This door hides a robot's coffee cup and folds down to offer it. One is needed.

Datum: floor, centre line; front −y. Shut, it lies flush with |x/a|^2.7 + |y/b|^3.9 = 1. Above z 187: a = 143(1−s⁴)^(1/3.5), b = 144(1−s²)^(1/3.5), s = (z−187)/209. Below: a = 143(1−s³)^(1/2.6), b = 144(1−s^3.6)^(1/2.6), s = (187−z)/168.

- Opening: x ±64.5, from z 140.2; superelliptic arch (exponent 2.6) from z 263 to 321.8.
- Shut stop: flange 2.2 mm inside the surface.
- Pin: 3 mm, along x at y −135, z 160.
- Knuckles: |x| 42 to 50. At 130° their flats, 4.2 mm from the pin's axis, stop the door.
- Opening lever: x 50.5 to 55.5, front at y −138.5, z 178. It opens the door 90°, to level; only a hand pushes it on to 130°.
- Closing spring, up to 89 N mm: 1 mm leg at x 14.3, y −137.3, reaching z 147.

Drips must stay on the open door.

Flush curvature outside and hinge details inside suit one sintered PA12 piece, painted. It is built on edge against warping.

The wall is 2 mm, so it closes against the flange with 0.2 mm to spare. The outline leaves 0.8 mm round the sides and arch, and 1.8 mm at the sill, because the lower edge dips as it swings inward.

Two lugs, 5 mm thick, stand just inside the knuckles with 0.5 mm of side play. Their 3.3 mm bores turn freely on the pin.

The other features each meet one neighbour:

- Heels on the lower skirt present a face 4.2 mm from the pin's axis. At 130° they land on the knuckles' flats.
- A pad at x 50.5 to 55.5 fills the space between wall and lever, so the lever pushes at once.
- A grooved rib holds the spring's leg sideways.
- A low ledge along the bottom edge keeps drips on the open door.

The part in build123d (millimetres):

```python
"""Hatch."""

import functools
import math
from bisect import bisect
from dataclasses import dataclass
from itertools import accumulate
from build123d import *

ADD, CUT, KEEP = Mode.ADD, Mode.SUBTRACT, Mode.INTERSECT
UP = (0, 0, 1)
DOWN = (0, 0, -1)
BACK = (0, 1, 0)
LEFT = (1, 0, 0)
SIDES = (1, -1)  # the robot's left, then its right
HERE = [Location()]


def on(frames, places):
    """The places, repeated in each of the frames."""
    return [frame * place for frame in frames for place in places]


def raised(places, dz):
    return [place * Pos(0, 0, dz) for place in places]


@dataclass(frozen=True)
class Skin:
    """A rounded outer body. Fullness 2 is an ellipse, 6 is nearly square; "grow" stands off from the surface."""

    half: tuple  # from the middle to the side, the front and the back, at the waist
    waist: float  # height of the largest section
    rise: float  # from the waist to where the curve would close, above and below
    drop: float
    upper: tuple  # fullness of side, front and back above the waist, and of the crown
    lower: tuple
    front: tuple  # fullness of the plan, across and along
    back: tuple
    bottom: float  # the flat ends
    top: float
    middle: float = 0

    def radii(self, z, grow=0.0):
        span, (*powers, crown) = (self.rise, self.upper) if z > self.waist else (self.drop, self.lower)
        s = min(abs(z - self.waist) / (span + grow), 0.99999)
        return [(h + grow) * (1 - s**p) ** (1 / crown) for h, p in zip(self.half, powers)]

    def level(self, p, grow=0.0):
        """Under 1 inside the surface, over 1 outside."""
        side, front, back = self.radii(p.Z, grow)
        depth, (across, along) = (back, self.back) if p.Y > self.middle else (front, self.front)
        return abs(p.X / side) ** across + abs((p.Y - self.middle) / depth) ** along

    def reach(self, start, way, grow=0.0):
        """Where a line from a point inside leaves the surface."""
        start, way, near, far = Vector(start), Vector(way).normalized(), 0, 300
        for _ in range(32):
            half = (near + far) / 2
            near, far = (half, far) if self.level(start + way * half, grow) < 1 else (near, half)
        return start + way * near

    def seat(self, start, way):
        """A place on the surface, its +z square to it and its x level."""
        p = self.reach(start, way)
        normal = Vector(*(self.level(p + Vector(d) * 0.01) - self.level(p - Vector(d) * 0.01) for d in (LEFT, BACK, UP)))
        return Plane(p, x_dir=Vector(UP).cross(normal), z_dir=normal).location

    def ring(self, z, grow=0.0, count=40):
        """The outline at one height."""
        side, front, back = self.radii(z, grow)
        turns = [2 * math.pi * (k + 6) / count for k in range(count)]
        ways = [(side * math.cos(t), (back if math.sin(t) > 0 else front) * math.sin(t), 0) for t in turns]
        points = [self.reach((0, self.middle, z), way, grow) for way in ways]
        return Wire([Edge.make_spline(points, periodic=True, parameters=list(range(count + 1)))])

    @functools.cache
    def solid(self, grow=0.0, rows=22):
        """Lofted through outlines that lie evenly along the profile."""
        low, high = self.bottom - grow, self.top + grow
        fine = [low + (high - low) * (1 - math.cos(math.pi * k / 600)) / 2 for k in range(601)]
        profile = [(z, self.radii(z, grow)[0]) for z in fine]
        run = [0, *accumulate(math.dist(a, b) for a, b in zip(profile, profile[1:]))]
        spots = [(bisect(run, s := run[-1] * k / (rows - 1)) - 1, s) for k in range(1, rows - 1)]
        heights = [low, *(fine[i] + (fine[i + 1] - fine[i]) * (s - run[i]) / (run[i + 1] - run[i]) for i, s in spots), high]
        return Solid.make_loft([self.ring(z, grow) for z in heights])


WALL = 2.0  # printed shells
BODY = Skin(half=(143, 144, 158), waist=187, rise=209, drop=168, upper=(4, 2, 5.5, 3.5), lower=(3, 3.6, 6, 2.6),
            front=(2.7, 3.9), back=(4, 5), bottom=25, top=383)
HATCH_HALF = 63.7
HATCH_LOW = 142
HATCH_SPRING = 263
HATCH_TOP = 321
HATCH_ARCH = 2.6
HINGE_Y = -135
HINGE_Z = 160
HINGE = Plane((0, HINGE_Y, HINGE_Z), x_dir=DOWN, z_dir=LEFT).location
BAY_WALL = 1.2
TROUGH_HALF = 48.8
LUG_IN, KNUCKLE_IN, KNUCKLE_OUT, KNUCKLE_R, HINGE_PLAY = 36.5, 42, TROUGH_HALF + BAY_WALL, 4, 0.5  # along the pin: the door's lug, the liner's knuckle, and on the left the lever
LEVER_IN = KNUCKLE_OUT + HINGE_PLAY
LEVER_OUT = 55.5
LEVER_HUB_R = 3.5
LEVER_TOE = 18
HEEL_OFF = 4.2  # open stop: heels on the door's skirt swing up behind the knuckles
COIL_WIRE = 1
COIL_R = 2.3
COIL_TURNS = 26
COIL_PITCH = 1.1
COIL_LEGS = (13, 8)
COIL_L = COIL_TURNS * COIL_PITCH
COIL_ROOTS = [Pos(s * COIL_L / 2, HINGE_Y - COIL_R, HINGE_Z) for s in SIDES]  # one leg runs down the door's skirt, the other up the liner's front wall
COIL_TIPS = [root * Pos(0, 0, -s * leg) for root, s, leg in zip(COIL_ROOTS, SIDES, COIL_LEGS)]
PIN_HOLE = 3.3


def boss(places, d, z0, z1, mode=ADD):
    """A round boss at each place, between two heights along its z."""
    with Locations(*raised(places, (z0 + z1) / 2)):
        Cylinder(d / 2, abs(z1 - z0), mode=mode)


def bore(places, d, z0, z1):
    boss(places, d, z0, z1, CUT)


def block(x, y, z, mode=ADD, places=HERE):
    """A box between three pairs of limits."""
    with Locations(*on(places, [Pos(sum(x) / 2, sum(y) / 2, sum(z) / 2)])):
        Box(abs(x[1] - x[0]), abs(y[1] - y[0]), abs(z[1] - z[0]), mode=mode)


def both(half):
    return -half, half


def arch(grow, low):
    """The hatch's outline, seen from the front."""
    half, rise = HATCH_HALF + grow, HATCH_TOP + grow - HATCH_SPRING
    ways = [(math.cos(math.pi * k / 12), math.sin(math.pi * k / 12)) for k in range(13)]
    sizes = [(abs(c) ** HATCH_ARCH + abs(s) ** HATCH_ARCH) ** (-1 / HATCH_ARCH) for c, s in ways]
    with BuildSketch(Plane.XZ, mode=Mode.PRIVATE) as outline:
        with BuildLine():
            Spline([(half * c * r, HATCH_SPRING + rise * s * r) for (c, s), r in zip(ways, sizes)], tangents=[(0, 1), (0, -1)])
            Polyline((-half, HATCH_SPRING), (-half, low), (half, low), (half, HATCH_SPRING))
        make_face()
    return outline.sketch


def leg_seat(k, heights, mode=ADD):
    """A grooved rib, in which a leg of the door's spring lies."""
    x, y, _ = COIL_ROOTS[k].position
    for s in SIDES:
        block((x + s * 0.7, x + s * 2.2), (y - 7, y + COIL_WIRE / 2), heights, mode)
    block((x - 1, x + 1), (y - 7, y - COIL_WIRE / 2), heights, mode)


skin = HINGE_Y - 15
with BuildPart(mode=Mode.PRIVATE) as room:
    add(BODY.solid(-WALL))
    for s in SIDES:
        block((s * LUG_IN, s * KNUCKLE_OUT), (skin, HINGE_Y - HEEL_OFF), (HATCH_LOW - 1, HINGE_Z - KNUCKLE_R), CUT)
    block(both(KNUCKLE_OUT), (skin, HINGE_Y - HEEL_OFF), (HATCH_LOW - 1, HATCH_LOW + 1.6), CUT)  # keeps drips on the open door
    block((LEVER_IN, LEVER_OUT), (skin, HINGE_Y - LEVER_HUB_R), (HINGE_Z + LEVER_TOE - 6, HINGE_Z + LEVER_TOE + 2), CUT)  # the lever pushes here
    leg_seat(0, (COIL_TIPS[0].position.Z - 1, HINGE_Z - 7), CUT)
    with BuildSketch(*(Plane.YZ.offset(x) for x in (LUG_IN, HINGE_PLAY - KNUCKLE_IN))):
        with Locations((HINGE_Y, HINGE_Z), (HINGE_Y - 10, HINGE_Z + 4), (HINGE_Y - 10, HINGE_Z - 9)):
            Circle(KNUCKLE_R)
        make_hull()
    extrude(amount=KNUCKLE_IN - HINGE_PLAY - LUG_IN, mode=CUT)
with BuildPart() as hatch:
    extrude(arch(0, HATCH_LOW), 200)
    add(BODY.solid(), mode=KEEP)
    add(room.part, mode=CUT)
    bore([HINGE], PIN_HOLE, *both(KNUCKLE_IN))

result = hatch.part
```
